This board carries the radio receiver and pulse outputs of an insect's backpack, and sits on a cell 29 mm long and 17.5 mm wide. Two magnet contacts, 10 mm apart across the cell and 3.5 mm from its front, meet two magnets, 3 mm across and 1 mm high, that are glued to pads beneath the board. The board's front edge lies 1 mm behind the cell's. On top go a receiver 6.4 mm long over its leads and four two-way sockets lying flat. Each socket is 3.0 mm wide and reaches 5.5 mm from its pins, which are 0.4 mm thick at 1.27 pitch. Three sockets open to the left and one to the right. Two aerial wires of 0.3 mm start at the front corners. The bare board may weigh 0.4 g. Twenty are built a year.

Mass decides the thickness. In FR4, 22 × 17 × 0.4 mm weighs 0.28 g; the usual 1.6 mm would weigh 1.1 g.

The length is a sum: 3.4 mm at the front for the aerials, 6.4 for the receiver, a 1.9 gap, 9.6 for three sockets at 3.3 pitch, and 0.7 at the rear. Across the width, the left sockets' pins stand 1.6 mm left of centre and the right one's 3.0 mm right of it, so 17 mm holds both depths.

Eight holes of 0.65 mm take the 0.4 mm pins. Two of 0.5 mm take the aerials, and two more serve as probe points.

The board is etched, drilled and routed in a panel. The middle of each edge is routed 0.4 mm deep, and rows of four bites at both ends let it snap out by hand.

The part in CadQuery (millimetres):

```python
"""Main board, from the middle of its underside. The front is toward -X and the left toward -Y."""

import cadquery as cq

BOARD_L, BOARD_W, BOARD_T, BOARD_CORNER = 22.0, 17.0, 0.4, 1.0
BITE_R, BITE_DEPTH, BITE_PITCH = 0.5, 0.2, 1.2  # where the board broke out of its panel, at both ends of each edge
SIDE_BITES, SIDE_BITES_X, END_BITES, END_BITES_Y = 4, 7.0, 4, 5.0
SIDE_RECESS, END_RECESS, RECESS_DEPTH = 8.0, 4.0, 0.4  # the routed middle of each edge
PROBE_HOLES = [(8.3, 3.0), (9.6, 3.0)]
AERIAL_HOLES = [(-9.9, -7.3), (-9.9, 7.3)]
WIRE_HOLE, PIN_HOLE = 0.5, 0.65
PIN_PITCH = 1.27
SOCKET_X, SOCKET_PITCH, SOCKET_Y = 2.2, 3.3, -1.6  # the first socket's pin holes
SOCKETS = [(SOCKET_X + k * SOCKET_PITCH, SOCKET_Y) for k in range(3)] + [(6.0, 3.0)]  # x, y
PIN_X = (-PIN_PITCH / 2, PIN_PITCH / 2)

bite_x = BOARD_L / 2 + BITE_R - BITE_DEPTH
bite_y = BOARD_W / 2 + BITE_R - BITE_DEPTH
recess_x = BOARD_L / 2 + BITE_R - RECESS_DEPTH
recess_y = BOARD_W / 2 + BITE_R - RECESS_DEPTH

side_bites = [
    (i * SIDE_BITES_X + (k - (SIDE_BITES - 1) / 2) * BITE_PITCH, j * bite_y)
    for i in (-1, 1) for j in (-1, 1) for k in range(SIDE_BITES)
]
end_bites = [
    (i * bite_x, j * END_BITES_Y + (k - (END_BITES - 1) / 2) * BITE_PITCH)
    for i in (-1, 1) for j in (-1, 1) for k in range(END_BITES)
]

board = (
    cq.Workplane("XY")
    .box(BOARD_L, BOARD_W, BOARD_T, centered=(True, True, False))
    .edges("|Z")
    .fillet(BOARD_CORNER)
    .pushPoints(side_bites + end_bites)
    .circle(BITE_R)
    .cutBlind(BOARD_T)
    .pushPoints([(0, -recess_y), (0, recess_y)])
    .slot2D(SIDE_RECESS, 2 * BITE_R)
    .cutBlind(BOARD_T)
    .pushPoints([(-recess_x, 0), (recess_x, 0)])
    .slot2D(END_RECESS, 2 * BITE_R, 90)
    .cutBlind(BOARD_T)
    .pushPoints([(x + dx, y) for x, y in SOCKETS for dx in PIN_X])
    .circle(PIN_HOLE / 2)
    .cutBlind(BOARD_T)
    .pushPoints(AERIAL_HOLES + PROBE_HOLES)
    .circle(WIRE_HOLE / 2)
    .cutBlind(BOARD_T)
)

result = board
```
